- Job: closes the front of a mobile robot between its two corner covers, and hides the frame's end beam and the top of the bumper's stays.
- Datum: the robot's centreline at floor level. All widths are from the centreline, all heights from the floor.
- It lies on the flat front face of the end beam, which spans heights 274 to 299 mm.
- M5 threads in that beam: ±60 and ±170 mm, at height 287 mm. The frame is welded, so allow 0.5 mm of error at each.
- The corner covers end at ±230 mm, with their lower edge at height 240 mm.
- The outer shell comes down in front of it to height 275 mm, and leaves 10 mm of depth.
- The bumper's top is at 177 mm.
- No load but a shoe or a hand. Indoor use.
- 150 a year.

Nothing here needs a bend, so the apron is a flat strip of 1.5 mm 5052 aluminium, laser-cut and powder coated. Its cut edges are broken by 0.3 mm before coating, for the hand that meets the lower one and so that the powder holds there. It measures 459 × 57 mm.

The width leaves a 0.5 mm seam to each corner cover. The lower edge, at 240 mm, continues theirs in one line, and the upper edge, at 297 mm, stays 2 mm below the beam's top.

Four 6.5 mm holes match the beam's threads. They give M5 screws 0.75 mm of room each way, enough for the frame's error. At 287 mm all the heads are behind the shell, and with the sheet they take about 4 of the 10 mm there. Only 34 mm of sheet hangs free below the beam, so a shoe does not bend it far, and it needs no stiffening edge. The corners are rounded by 1 mm.

CAD program (CadQuery, mm):

```python
"""Apron. It closes the front between the covers. Here +x looks out of the robot's front, and z = 0 is the floor."""

import cadquery as cq

COVER_T = 1.5
COVER_SEAM = 0.5
SIDE_Y, END_X, CUT_CORNER = 306, 495, 76  # the frame's outer faces, and the 45 degree corner between them
ARCH_Z = 240
COVER_TOP = 297
COVER_SCREW_Z = 287
END_SCREW_Y = (60, 170)
FRAME_CLEAR = 6.5  # for M5, in what is screwed to the welded frame
BOTH = (-1, 1)

apron = (
    cq.Workplane("YZ", origin=(END_X, 0, 0))
    .center(0, (ARCH_Z + COVER_TOP) / 2)
    .rect(2 * (SIDE_Y - CUT_CORNER - COVER_SEAM), COVER_TOP - ARCH_Z)
    .extrude(COVER_T)
    .edges("|X")
    .fillet(1)
)
screw_holes = (
    cq.Workplane("YZ", origin=(END_X, 0, 0))
    .pushPoints([(side * y, COVER_SCREW_Z) for y in END_SCREW_Y for side in BOTH])
    .circle(FRAME_CLEAR / 2)
    .extrude(COVER_T)
)

result = apron.cut(screw_holes)
```
